- Backbone of a gantry carriage, between beam (behind) and vertical ram (in front); 85 mm between their racks.
- Datum: centreline at beam mid-height; (across, up) in mm, from behind.
- Roller flanges, 50 mm pilot, four M10 on 86 mm: behind (±345, ±273.2), in front (±181.5, ±400).
- Pinion housings, 100 mm nose, four M12 on 150 mm: (305, 26.2), (0, 420), (0, −410). Each moves 1.5 mm into mesh and 8 mm out: the first down, the others left.
- Cheeks at ±410: M12 at 0, ±140, ±258, ±288, ±318 up.
- Cheek tie: six M12, 46 mm apart, at 264.5 up.
- Wiper blocks: M8 at ±143 and ±177; −322.5, 479 and 503 up.
- Buffer blocks: M8 at ±92 and ±112; −427 and −397 up.
- Cable-arm feet: M8 at (±365 ± 24, 437.3 ± 80).
- Jack blocks, which set the pinion housings: M8 in front (305 ± 20, −83.8), behind (−110, 420 ± 20), (−130, −410 ± 20).
- Felt pinions, which oil the racks: M10 behind (−150, 26.2), in front (0, 290).
- Switch brackets: M6 behind (−170, 285.8 and 308.8), in front (215.8 and 238.8, 310).
- Cable clamps, in front: M5 at (−100 ± 36, 330), (120 ± 36, 330), (120 ± 36, −75), (246 ± 36, 240), (−40, 143 ± 36).
- Brake cover, behind: M6 at (±119.5, −479), (0, −272); 14 mm cable hole at (78, −298.6).
- Earth lug, behind: M6 at (290, 507.3).
- Top edge: chain anchor, M8 at 43 and 78 across; lifting eyes, M12 at ±300.
- Accessories, in front: M8 at (±255 and ±305, −430 and −370), (±370, −330).
- Carries 4.9 kN; end-stop blow 27 kN. Low mass matters.
- 30 a year.

Everything on the carriage takes its position from this plate, and every kilogram is accelerated. It is milled from 6061 precision plate, which starts flat. The blank weighs about 72 kg; steel would be nearly three times that.

At 820 × 1,080 mm it reaches the cheeks and covers the outermost roller flanges and the upper housing. The 30 mm thickness leaves 9 mm on either side of the cheeks' M12 threads in its edges, and gives the flange screws full-depth threads.

The housing seats are oblong, 100.3 mm wide, with 0.5 mm more than the required movement at each end. The housing can enter clear of the rack and then slide into mesh. One-millimetre chamfers lead noses and pilots in.

Five pockets, 18 mm deep from the back, leave a 12 mm floor and save about 11 kg between the loaded places. Counterbores sink the block screws on the beam side. The plate is powder coated with its seats masked.

CAD program (CadQuery, mm):

```python
"""Carriage plate, drawn from behind: x across from the centreline, y up from the floor, the back face at z = 0.

Beam mid-height, the brief's datum, is y = 2810. Sizes named y and z are the gantry's: across and up, the plate's x and y.
"""

import math
import cadquery as cq

UP = (0, 0, 1)
DOWN = (0, 0, -1)
BOTH = (-1, 1)
PITCH = {3: 0.5, 4: 0.7, 5: 0.8, 6: 1, 8: 1.25, 10: 1.5, 12: 1.75, 16: 1.5, 20: 2.5, 24: 1.5}  # M16 and M24 are the fine threads of bulkhead fittings and shock absorbers
CLEAR = {3: 3.4, 4: 4.5, 5: 5.5, 6: 6.6, 8: 9, 10: 11, 12: 13.5, 20: 22}


def grid(xs, ys):
    return [(x, y) for x in xs for y in ys]


def polar(r, angle):
    return r * math.cos(math.radians(angle)), r * math.sin(math.radians(angle))


def bolt_circle(d, count, first=0):
    return [polar(d / 2, first + 360 * k / count) for k in range(count)]


def row(count, pitch, middle=0):
    return [middle + pitch * (k - (count - 1) / 2) for k in range(count)]


BEAM = 380
BEAM_TOP = 3000
BEAM_Z = BEAM_TOP - BEAM / 2
RAIL_SEAT = (35, 19.7)
RAIL_H = 25
RAIL_FLANK = 9
RAIL_TIP = BEAM / 2 + RAIL_SEAT[1] + RAIL_H  # from the beam's middle
SUNK_M8 = 9
TEETH = 20
TOOTH_PITCH = 10
PINION_R = TEETH * TOOTH_PITCH / math.tau
RACK_Z = 2868  # pitch line
PLATE_W, PLATE_T, PLATE_BOTTOM, PLATE_TOP = 820, 30, 2290, 3370
PLATE_POCKETS = [(-315, 2385, 130, 140), (315, 2385, 130, 140), (0, 2660, 540, 120), (40, 2895, 300, 290), (-280, 2875, 170, 250)]  # y, z, width, height
POCKET_DEPTH, POCKET_R, LEAD_IN = 18, 20, 1
SPARE_HOLES = [(s * y, z) for s in BOTH for y, z in [*grid((255, 305), (2380, 2440)), (370, 2480)]]  # for accessories, closed by blanking screws
LIFTING_EYES = (-300, 300)  # M12 in the plate's top edge
CHEEK_SCREWS = (*row(3, 30, -288), *row(3, 140), *row(3, 30, 288))
TIE_Z = 3062
TIE_T = 25
TIE_SCREWS = grid(row(6, 46), (TIE_Z + TIE_T / 2,))
ROLLER_R = 43
ROLLER_LIFT = ROLLER_R - RAIL_FLANK / 2  # from the rail's tip to the roller's axis
FLANGE_SCREWS = bolt_circle(86, 4, 45)
FLANGE_PILOT = 50
BLOCK_SCREWS = (0, 34)
LOWER_BLOCK_Z, LOWER_BLOCK_T, UPPER_BLOCK_Z, UPPER_BLOCK_T, UPPER_BLOCK_ROWS = 2475, 25, 3280, 42, (-12, 12)
PLUNGER = (10, 30)
BUFFER_NOSE = 3
CATCH_Y = 102
CATCH_SCREWS = grid((-10, 10), (10, 40))
RAM = 240
RAM_Z = 1580
LIFT_STROKE, LIFT_OVERTRAVEL = (-860, 740), 20
LIFT_RANGE = [end + s * LIFT_OVERTRAVEL for s, end in zip(BOTH, LIFT_STROKE)]  # where the buffers are touched
RAIL_GROOVE = (38, 2)
RAM_TIP = RAM / 2 - RAIL_GROOVE[1] + RAIL_H
CATCH_Z = RAM_Z + LIFT_RANGE[1] + PLUNGER[1] + BUFFER_NOSE
TRAVEL_ROLLERS = grid((-345, 345), [BEAM_Z + s * (RAIL_TIP + ROLLER_LIFT) for s in BOTH])
LIFT_ROLLERS = grid([s * (RAM_TIP + ROLLER_LIFT) for s in BOTH], (2410, 3210))
TRAVEL_AXIS, LIFT_AXIS, BRAKE_AXIS = (305, RACK_Z - PINION_R), (0, 3230), (0, 2400)
FELT_AXES = [(-150, RACK_Z - PINION_R), (0, 3100)]
NOSE_D = 100
NOSE_PLAY = 0.3
MESH_SLOT = 8
MESH_SET = 1.5  # either way, by a jack screw that then keeps the setting
JACK = (20, 60, 20)
JACK_GAP = MESH_SLOT + 2
JACK_SCREWS = (-20, 20)
LANTERN_D = 180
LANTERN_SCREWS = bolt_circle(150, 4, 45)
BRAKE_D = 220
RING_SCREWS = [polar(138, a) for a in (-30, 90, 210)]
BRAKE_LEAD = polar(136, 55)
TRAY_Z = BEAM_TOP + 25
TRAY_T = 2.28
CHAIN_GAP = 1
CHAIN_H = 56
CHAIN_Z = TRAY_Z + TRAY_T + CHAIN_H / 2 + CHAIN_GAP
TOW_RISE = 300  # the moving end is raised
ANCHOR_SCREWS = (43, 78)
TOW_PLATE = (150, 125, 20)
TOW_Z = CHAIN_Z + TOW_RISE - CHAIN_H / 2 - CHAIN_GAP - TOW_PLATE[2]
ARM = (40, 120, 3)
ARM_Y = 365
ARM_Z = TOW_Z - ARM[1] / 2
ARM_SCREWS = grid((-24, 24), (-80, 80))
SWITCH_GAP = 2
SWITCH_ARM = 44
SWITCH_SCREWS = (45, 68)
TRAVEL_SWITCH_Y, LIFT_SWITCH_Z = -170, 3120
FLAG = (240, 36, 4.76)
HARNESS_SCREWS = (-36, 36)
HARNESS_AT, LEAD_HOLE = [((-100, 3140), 0), ((120, 3140), 180), ((120, 2735), 180), ((246, 3050), 0), ((-40, 2953), -90)], 14  # and the way each lies; their screws are beside the ram's rack
OVER_ARM = ARM_Z + ARM[1] / 2 + 10
PLATE_EARTH = (290, OVER_ARM)


def tappings(d, depth, points, z, along=DOWN):
    return [(d, depth, (x, y, z), along) for x, y in points]


def tap_drill(d):
    return round(d - PITCH[d] + 0.01, 1)


def tapped_hole(d, depth, at, along):
    """The cutter for a blind tapped hole, with the drill's point below the thread."""
    r = tap_drill(d) / 2
    drill_depth = depth + 3 * PITCH[d]
    cutter = (
        cq.Workplane("XZ")
        .polyline([(0, -1), (d / 2, -1), (d / 2, depth), (r, depth), (r, drill_depth), (0, drill_depth + 0.6 * r)])
        .close()
        .revolve(360, (0, 0, 0), (0, 1, 0))
    )
    return cutter.val().moved(cq.Plane(at, None, along).location)


def about(centres, pattern):
    return [(a + x, b + y) for a, b in centres for x, y in pattern]


DRIVE_SEATS = [(TRAVEL_AXIS, -90), (LIFT_AXIS, 180), (BRAKE_AXIS, 180)]  # and the way out of mesh
BLOCK_POINTS = (grid([s * (RAM_TIP + y) for s in BOTH for y in BLOCK_SCREWS], [LOWER_BLOCK_Z + LOWER_BLOCK_T / 2] + [UPPER_BLOCK_Z + UPPER_BLOCK_T / 2 + z for z in UPPER_BLOCK_ROWS])
                + about(grid((-CATCH_Y, CATCH_Y), (CATCH_Z,)), CATCH_SCREWS))
JACK_SEATS = [(cq.Location((*at, z)) * cq.Location((0, 0, 0), (0, 0, 1), way) * cq.Location((d / 2 + JACK_GAP + JACK[0] / 2, 0, 0)), along)
              for (at, way), d, z, along in zip(DRIVE_SEATS, (LANTERN_D, LANTERN_D, BRAKE_D), (-PLATE_T, 0, 0), (UP, DOWN, DOWN))]
SWITCH_REACH = FLAG[2] + SWITCH_GAP + SWITCH_ARM
TRAVEL_SWITCH_POINTS = [(TRAVEL_SWITCH_Y, BEAM_TOP + SWITCH_REACH + s) for s in SWITCH_SCREWS]
LIFT_SWITCH_POINTS = [(RAM / 2 + SWITCH_REACH + s, LIFT_SWITCH_Z) for s in SWITCH_SCREWS]
ARM_POINTS = about(grid((-ARM_Y, ARM_Y), (ARM_Z,)), ARM_SCREWS)
HARNESS_POINTS = [point for at, way in HARNESS_AT for point in about([at], [polar(s, way) for s in HARNESS_SCREWS])]
PLATE_TAPPINGS = (tappings(8, 15, SPARE_HOLES, -PLATE_T, UP)
                  + [(8, 18, (seat * cq.Location((0, s, 0))).toTuple()[0], along) for seat, along in JACK_SEATS for s in JACK_SCREWS]
                  + [(12, 26, (y, PLATE_TOP, -PLATE_T / 2), (0, -1, 0)) for y in LIFTING_EYES]
                  + tappings(6, 14, about([BRAKE_AXIS], RING_SCREWS) + TRAVEL_SWITCH_POINTS + [PLATE_EARTH], 0)
                  + tappings(5, 14, HARNESS_POINTS, -PLATE_T, UP)
                  + tappings(6, 14, LIFT_SWITCH_POINTS, -PLATE_T, UP)
                  + [(12, 26, (s * PLATE_W / 2, BEAM_Z + z, -PLATE_T / 2), (-s, 0, 0)) for s in BOTH for z in CHEEK_SCREWS]
                  + [(8, 18, (y, PLATE_TOP, -PLATE_T / 2), (0, -1, 0)) for y in ANCHOR_SCREWS])  # thread, depth, place, direction

# Outline, roller pilots and the slots that set the drives' mesh
plate = (
    cq.Workplane("XY")
    .pushPoints([(0, (PLATE_BOTTOM + PLATE_TOP) / 2)])
    .rect(PLATE_W, PLATE_TOP - PLATE_BOTTOM)
    .extrude(-PLATE_T)
    .edges("|Z")
    .fillet(8)
    .pushPoints(TRAVEL_ROLLERS + LIFT_ROLLERS)
    .circle(FLANGE_PILOT / 2)
    .cutThruAll()
)
for at, way in DRIVE_SEATS:
    plate = (
        plate.pushPoints(about([at], [polar((MESH_SLOT - MESH_SET) / 2, way)]))
        .slot2D(MESH_SLOT + MESH_SET + 1 + NOSE_D + NOSE_PLAY, NOSE_D + NOSE_PLAY, way)
        .cutThruAll()
    )

# Lead-ins on both faces, inside the outline only
inside = cq.selectors.BoxSelector((-PLATE_W / 2 + 10, PLATE_BOTTOM + 10, -PLATE_T - 1), (PLATE_W / 2 - 10, PLATE_TOP - 10, 1))
plate = plate.faces("|Z").edges(inside).chamfer(LEAD_IN)

for y, z, w, h in PLATE_POCKETS:
    pocket = cq.Workplane("XY", origin=(y, z, 0)).rect(w, h).extrude(-POCKET_DEPTH).edges("|Z").fillet(POCKET_R)
    plate = plate.cut(pocket)

# Through holes, the tapped ones at their thread's diameter
plate = (
    plate.pushPoints(BLOCK_POINTS)
    .cboreHole(CLEAR[8], 15, SUNK_M8)
    .pushPoints(about(TRAVEL_ROLLERS + LIFT_ROLLERS, FLANGE_SCREWS) + FELT_AXES)
    .hole(10)
    .pushPoints(about([at for at, _ in DRIVE_SEATS], LANTERN_SCREWS))
    .hole(12)
    .pushPoints(ARM_POINTS)
    .hole(8)
    .pushPoints(TIE_SCREWS)
    .hole(CLEAR[12])
    .pushPoints(about([BRAKE_AXIS], [BRAKE_LEAD]))
    .hole(LEAD_HOLE)
)

# Blind tapped holes
result = cq.Workplane(obj=plate.val().cut(*[tapped_hole(*t) for t in PLATE_TAPPINGS]))
```
